A robot's lower arm swings past the shoulder motor, and the cable loop between them has to be carried well clear of both. This part holds the loop's clip away from the arm.
- It stands on a flat pad, 68 × 44 mm, with two M8 threads 26 mm apart on the pad's long middle line. Datum: the thread nearer the clip.
- The clip's foot lies on a plane square to the pad, 27 mm beyond the datum. Its M6 screw is on the middle line, 184 mm above the pad, and passes through a 4 mm foot; the screw is 10 mm long.
- With the arm right back, 90° from vertical, the bracket lies over the motor of axis 1, whose flat top is then 13 mm behind the plane of the clip's foot. The pad's long middle line is 325 mm from the arm's axis. After 2 mm more, measured 200 mm from that axis, the arm meets a polyurethane buffer 36 mm long, and squeezes it.
- The harness pulls with up to 100 N in any direction while the arm swings.
- Yearly need: 1,500.

A pad and a clip face at right angles call for an angle: one strip, laser-cut and bent once, then drilled. A casting would need its own pattern for the same shape.

The weak place is the foot, across the screw hole nearer the bend. The clip screw is 184 mm above the pad and 47 mm beyond that hole, so the harness's 100 N has a lever of up to √(184² + 47²) = 190 mm, which makes 19 N m. In S235, 40 mm wide less a 9 mm hole and 6 mm thick, that gives 19,000/(31 × 6²/6) = 102 MPa, under half of yield. At 4 mm it would be 230 MPa, too close for a load that reverses with every swing.

Six millimetres also gives the clip screw all the thread that it can use, so no loose nut is needed. The inside of the bend has a radius of one thickness. The foot is 84 mm long and takes both M8 screws in clearance holes; its last 18 mm, with the bend, reach past the pad. The upright ends 12 mm above the clip screw.

The motor of axis 1 sets the length of the foot. A foot of 64 mm would put the clip's plane 27 mm beyond the datum, as the brief asks, and with the arm right back the upright would clear the motor by 13 − 6 = 7 mm. But its far edge, 345 mm from the arm's axis, drops 1.7 mm for each millimetre of travel at the buffer, so the 2 mm gap and about 2 mm of squeeze would bring it down on the motor. The foot of 84 mm lifts the upright to 7 + 20 = 27 mm over the motor. Squeezing the buffer by a third, 12 mm, takes (2 + 12) × 345/200 = 24 mm of that, and leaves 3 mm.

The clip's plane is therefore 47 mm beyond the datum, and the bracket misses the brief's 27 mm by 20 mm. That distance can't be kept: there the clip's plane is only 13 mm over the motor, less than the drop of 24 mm. The lead engineer has to decide, before the bracket is made, whether the brief changes to 47 mm; the harness then runs 20 mm farther out at the clip.

CAD program (CadQuery, mm):

```python
"""Shoulder bracket. The origin lies on the pad's middle line, in the plane of the clip's foot: the datum thread is at x = -47, and z points away from the pad."""

import cadquery as cq

CLEARANCE = {6: 6.6, 8: 9}  # ISO 273, medium
BRACKET_WIDTH = 40
CLIP_Z = 184
CLIP_THREAD = 6

t, length, foot = 6, 196, 84  # the longer foot holds its upright clear of the motor of axis 1

bracket = (
    cq.Workplane("XZ")
    .polyline([(-foot, 0), (0, 0), (0, length), (-t, length), (-t, t), (-foot, t)])
    .close()
    .extrude(BRACKET_WIDTH / 2, both=True)
)
bracket = bracket.edges("|Y").edges(cq.selectors.NearestToPointSelector((0, 0, 0))).fillet(2 * t)
bracket = bracket.edges("|Y").edges(cq.selectors.NearestToPointSelector((-t, 0, t))).fillet(t)

# screws through the foot
bracket = (
    bracket.copyWorkplane(cq.Workplane("XY", origin=(0, 0, t)))
    .pushPoints([(11 - foot, 0), (37 - foot, 0)])
    .hole(CLEARANCE[8])
)

# the clip's thread, through the upright
bracket = (
    bracket.copyWorkplane(cq.Workplane("YZ"))
    .pushPoints([(0, CLIP_Z)])
    .hole(CLIP_THREAD)
)

result = bracket
```
